This tube carries coolant from a swivelling ball to a cutter. Datum: the spindle's axis, and the mounting face behind it.

- Ball centre: 43.4 mm off the axis, 34.5 mm ahead of the face. It tilts 14° every way from parallel to the axis, and turns fully.
- The ball's seat for the tube: 5.1 mm across, from 1 mm behind the centre to 5.2 mm ahead of it; joined for good.
- Turning parts to clear: a 71 mm flange from 42 to 46 mm, then a 59 mm nose ending at 56.5 mm.
- The jet must meet the axis anywhere from 30 to 100 mm ahead of the nose.
- At least 10 l/min at 20 bar.
- Tip no further than 70 mm ahead of the face.
- Chips strike it. 600 a year.

With only 14° of tilt, a straight tube could not aim close to the nose: 43.4 / tan 14° is 174 mm from the ball. The tube needs a bend of its own.

I bend it 35°. Untilted, the jet meets the axis 54 mm ahead of the nose; tilting moves that from 26 to 114 mm. A 12 mm straight root fills the seat and carries the start of the bend to within 0.5 mm of the flange's front. The tip is 7.5 mm long. Tilted fully inward, it clears the nose by 0.8 mm, so it is aimed with the spindle stopped.

A 3 mm bore passes about 7.1 mm² × 63 m/s × 0.6 = 16 l/min. The 1 mm wall is there for chips and handling, since pressure alone stresses it by about 4 MPa. Tube of 304, 5 × 1 mm, is cut and bent to a 10 mm radius, two diameters.

The part in CadQuery (millimetres):

```python
"""Coolant tube.

The origin is the centre of its rear end, 1 mm behind the ball's centre.
Untilted, +Z runs forward, parallel to the spindle's axis; the tip bends toward +X,
which is turned to face that axis.
"""

import math

import cadquery as cq

TUBE_D, TUBE_WALL, TUBE_ROOT, TUBE_BEND, TUBE_R, TUBE_TIP = 5, 1, 12, 35, 10, 7.5

bend = math.radians(TUBE_BEND)
path = (
    cq.Workplane("XZ")
    .lineTo(0, TUBE_ROOT)
    .tangentArcPoint((TUBE_R * (1 - math.cos(bend)), TUBE_R * math.sin(bend)))
    .polarLine(TUBE_TIP, 90 - TUBE_BEND)
)

tube = (
    cq.Workplane("XY")
    .circle(TUBE_D / 2)
    .circle(TUBE_D / 2 - TUBE_WALL)
    .sweep(path)
)

result = tube
```
